A coupling hub is drawn onto a 14 mm motor shaft by an M5 socket screw in the shaft's end. The hub's bore is open at that end, so the screw needs something to pull on: this part. It stays in the hub for good.

z = 0 is the floor of the hub's seat, 22 mm H7 in diameter and 2.5 mm deep. The shaft ends below the floor. The screw's head is 8.5 mm wide. The slow output's screw heads stand at z = 4.35, from 10 mm radius outward.

While the M5 screw is tightened, to about 6 N m, the hub must be held from turning by a tool from the same side. That tool comes through a 16 mm hole on the axis, well above the part. The inside is greased and the hub turns at up to 5,600 r/min. Make 3,000 a year.

A disc of C45, turned from bar, parted off, drilled in a jig and blackened, does the job.

It is 22.05 mm across, a press fit of 0.05 mm in the 22 mm seat. The press keeps it in the hub and passes the holding torque on. Both rims are chamfered by 0.3 mm, so it goes in either way up. At 3 mm thick it stands 0.5 mm out of the seat and stays 1.35 mm below the output's screw heads.

The 5.5 mm centre hole passes the M5 screw and leaves a full ring under its head. Two 4 mm holes on a 16 mm circle take a pin spanner. They start at 6 mm radius, outside the 4.25 mm radius of the screw's head. Only their inner halves lie below the 16 mm access hole, so the spanner must have slim pins that use that half.

The model, in CadQuery:

```python
"""End plate."""

import cadquery as cq

BREAK = 0.3  # broken edge
PRESS = 0.05  # interference of the end plate in the hub
PLATE_D = 22
PLATE_T = 3
PLATE_HOLE = 5.5  # for the motor's M5 shaft-end screw
SPANNER_PCD, SPANNER_HOLE, SPANNER_ANGLE = 16, 4, 40  # a pin spanner holds the hub by two holes in the plate while that screw is tightened


plate = (
    cq.Workplane("XY")
    .circle((PLATE_D + PRESS) / 2)
    .extrude(PLATE_T)
    .edges("%CIRCLE")
    .chamfer(BREAK)
)
plate = (
    plate.cut(cq.Workplane("XY").circle(PLATE_HOLE / 2).extrude(PLATE_T))
    .cut(
        cq.Workplane("XY")
        .polarArray(SPANNER_PCD / 2, SPANNER_ANGLE, 360, 2)
        .circle(SPANNER_HOLE / 2)
        .extrude(PLATE_T)
    )
)

result = plate
```
